Each pallet stocker needs a panel to close either end of its frame, hiding the chains and tying the two side walls together.

The side walls are folded channels, 207 mm high and 1,510 mm apart over their outer faces. Their 22 mm lips turn inward at top and bottom, right up to the end. The panel will be welded to them.

Behind it hangs a cover for the chain shaft. It has M5 nuts 156 mm above the frame's lower edge, at 152 and 456 mm to each side of the middle. Moving pallets come no closer than 99 mm to the walls' ends.

Operators lean on it while they load parts: allow 200 N in the middle, pushing inward. Coolant drips on it. 240 a year.

A flat 3 mm sheet would give way under a knee, so the panel gets lips too: 22 mm, turned inward at top and bottom. They make it about 33 times as stiff as the flat sheet. Taken as hinged at its ends, it sees 200 x 1,510 / 4 = 75 N m, or 91 N/mm² at the edges of the lips, and bends about 4 mm.

The side walls' own lips are in the way at the corners. Mine therefore stop 22.5 mm short of each end, leaving a 0.5 mm gap. Between them the web runs on to the full 1,510 mm and covers the ends of the walls, which gives an outside corner to weld.

Four 5.5 mm holes take the shaft cover's screws. S235 sheet is laser cut and folded on the brake. The same panel serves both ends.

CAD program (build123d, mm):

```python
"""End panel, lying on its outer face: y runs up from the frame's lower edge, and z points into the frame.

STOCKER_Z and SHAFT_COVER_SCREW_Z are heights above the floor.
"""

import math
from build123d import *

STOCKER_W = 1510
STOCKER_Z = (778, 985)
STOCKER_T = 3
STOCKER_LIP = 22
SHAFT_COVER_SCREW_X = (-456, -152, 152, 456)
SHAFT_COVER_SCREW_Z = 934
CLEAR = {3: 3.4, 4: 4.5, 5: 5.5, 6: 6.6, 8: 9, 10: 11, 12: 13.5, 16: 17.5, 20: 22}
LEFT = (-1, 0, 0)
BACK = (0, 1, 0)
FRONT = (0, -1, 0)
CUT = Mode.SUBTRACT
ON_TOP, HANGING = (Align.CENTER, Align.CENTER, Align.MIN), (Align.CENTER, Align.CENTER, Align.MAX)


def frame(origin, x, z):
    return Plane(origin, x_dir=x, z_dir=z).location


def facing(way, points):
    """Seats for screws or holes, each with its z out of the face."""
    return [Plane(point, z_dir=way).location for point in points]


def seen_from(origin, places):
    return [origin.inverse() * place for place in places]


def both(half):
    return (-half, half)


def span(ends):
    return ends[1] - ends[0]


def block(x, y, z, mode=Mode.ADD):
    with Locations((min(x), min(y), min(z))):
        Box(abs(span(x)), abs(span(y)), abs(span(z)), align=Align.MIN, mode=mode)


def drill(seats, d, depth, skip=0, point=False):
    """Holes that begin skip under the seats; a blind one may end in the drill's point."""
    with Locations([seat * Pos(0, 0, -skip) for seat in seats]):
        Cylinder(d / 2, depth, align=HANGING, mode=CUT)
    if point:
        with Locations([seat * Pos(0, 0, -skip - depth) * Rot(180, 0, 0) for seat in seats]):
            Cone(d / 2, 0, d / 2 / math.tan(math.radians(59)), align=ON_TOP, mode=CUT)


def bent(path, t, across, plane):
    """Sheet that lies to the left of the path, bent with an inside radius of one thickness."""
    path = [Vector(*point) for point in path]
    ways = [(b - a).normalized() for a, b in zip(path, path[1:])]
    left = [Vector(-way.Y, way.X) for way in ways]
    mitres = [left[0], *((a + b) / (1 + a.dot(b)) for a, b in zip(left, left[1:])), left[-1]]
    other = [point + mitre * t for point, mitre in zip(path, mitres)]
    with BuildSketch(plane.offset(across[0]), mode=Mode.PRIVATE) as section:
        Polygon(*[(p.X, p.Y) for p in path + other[::-1]], align=None)
        for k in range(1, len(path) - 1):
            outer, inner = (path[k], other[k]) if ways[k - 1].cross(ways[k]).Z > 0 else (other[k], path[k])
            fillet(section.vertices().sort_by_distance(inner)[0], t)
            fillet(section.vertices().sort_by_distance(outer)[0], 2 * t)
    extrude(section.sketch, span(across), dir=plane.z_dir)


STOCKER_H = span(STOCKER_Z)
END_PANEL = frame((0, -STOCKER_T, STOCKER_Z[0]), LEFT, BACK)
SHAFT_COVER_SCREWS = facing(FRONT, [(x, -STOCKER_T, SHAFT_COVER_SCREW_Z) for x in SHAFT_COVER_SCREW_X])


def stocker_channel(x):
    bent([(0, STOCKER_LIP), (0, 0), (STOCKER_H, 0), (STOCKER_H, STOCKER_LIP)], STOCKER_T, x, Plane.YZ)


with BuildPart() as panel:
    stocker_channel(both(STOCKER_W / 2 - STOCKER_LIP - 0.5))
    block(both(STOCKER_W / 2), (2 * STOCKER_T, STOCKER_H - 2 * STOCKER_T), (0, STOCKER_T))
    drill(seen_from(END_PANEL, SHAFT_COVER_SCREWS), CLEAR[5], STOCKER_T)

result = panel.part
```
